- Closes the right-hand end of a dredging hood and carries the auger's motor.
- Datum: auger axis, 135 above the floor; y forward, z up. Auger diameter 250.
- The hood is 4 mm sheet and butts against the inner face. Corners of its inside profile (y, z): (-137, -106), (-181, -69), (-181, 108), (-162, 143), (-125, 177), (56, 261). It needs a fillet weld outside.
- On the outer face: a motor pad 140 x 110 x 13, machined after welding, with an 82.55 bore and M12 threads at y = ±53.2. The motor's bolts reach 3 mm past the pad.
- Also outside: a sheet guard from y = -180 to 89, between z = -69 and 89.
- Stall torque 235 N m. The plate runs close to the floor through silt and stones.
- 30 a year.

The machined pad gives the accuracy, so this can be plain laser-cut S235, 6 mm thick, with clearance holes only: an 85 bore round the pad's 82.55, and two 13.5 holes that the M12 bolts run out into. The cutter that bores the pad then never touches this plate.

The stall torque reaches the plate as a couple over the pad: 235/0.14 = 1.7 kN at its edges, small for a weld on 6 mm plate.

At the back and over the bends the outline follows the hood 10 outside its inner corners. That leaves about 6 mm beyond the sheet for the fillet weld. In front it stands level with the auger's tip, 125 ahead of the axis, so silt cannot slip out sideways. The lower edge is 6 above the floor, 4 lower than the auger, and meets an obstacle first.

Its corners are rounded to 8.

The part in CadQuery (millimetres):

```python
"""Motor end plate. The origin lies on the floor, 1330 behind the auger's axis, in the plate's middle plane; y forward, z up."""

import math
import cadquery as cq

CLEARANCE = {3: 3.4, 6: 6.6, 8: 9, 10: 11, 12: 13.5, 14: 15.5}
END_PLATE_T = 6
HOOD_Y, HOOD_HEEL_Z = 1149, 66  # inside of the back and its lower bend
HOOD_PANELS = [(177, 90), (40, 62), (50, 42), (200, 25)]  # width and slope, from the heel up
LIP_L, LIP_SLOPE = 58, -40
AUGER_Y = 1330
AUGER_Z = 135
AUGER_D = 250
SAE_A_BOLTS = 106.4
SAE_A_SPIGOT = 82.5


def toward(point, length, angle):
    return (point[0] + length * math.cos(math.radians(angle)), point[1] + length * math.sin(math.radians(angle)))


def circle_of(radius, count, start=0):
    return [toward((0, 0), radius, start + 360 * k / count) for k in range(count)]


HOOD_HEEL = (HOOD_Y, HOOD_HEEL_Z)
HOOD_LINE = [toward(HOOD_HEEL, LIP_L, LIP_SLOPE), HOOD_HEEL]
for width, slope in HOOD_PANELS:
    HOOD_LINE.append(toward(HOOD_LINE[-1], width, slope))
bore = SAE_A_SPIGOT + 2.5
bolts = circle_of(SAE_A_BOLTS / 2, 2)
bolt_d = CLEARANCE[12]

heel, tip = (HOOD_Y - 10, 30), HOOD_LINE[-1]
crown = [toward(point, 10, (a[1] + b[1]) / 2 + 90) for point, a, b in zip(HOOD_LINE[2:], HOOD_PANELS, HOOD_PANELS[1:])]
outline = [
    heel,
    (HOOD_Y + 25, 6),
    (AUGER_Y + 70, 6),
    (AUGER_Y + AUGER_D / 2, 70),
    (AUGER_Y + AUGER_D / 2, 260),
    toward(tip, 14, 70),
    *reversed(crown),
]
holes = (
    cq.Workplane("YZ", origin=(0, AUGER_Y, AUGER_Z))
    .circle(bore / 2)
    .pushPoints(bolts)
    .circle(bolt_d / 2)
    .extrude(END_PLATE_T, both=True)
)
plate = (
    cq.Workplane("YZ")
    .polyline(outline)
    .close()
    .extrude(END_PLATE_T / 2, both=True)
    .edges("|X")
    .fillet(8)
    .cut(holes)
)

result = plate
```
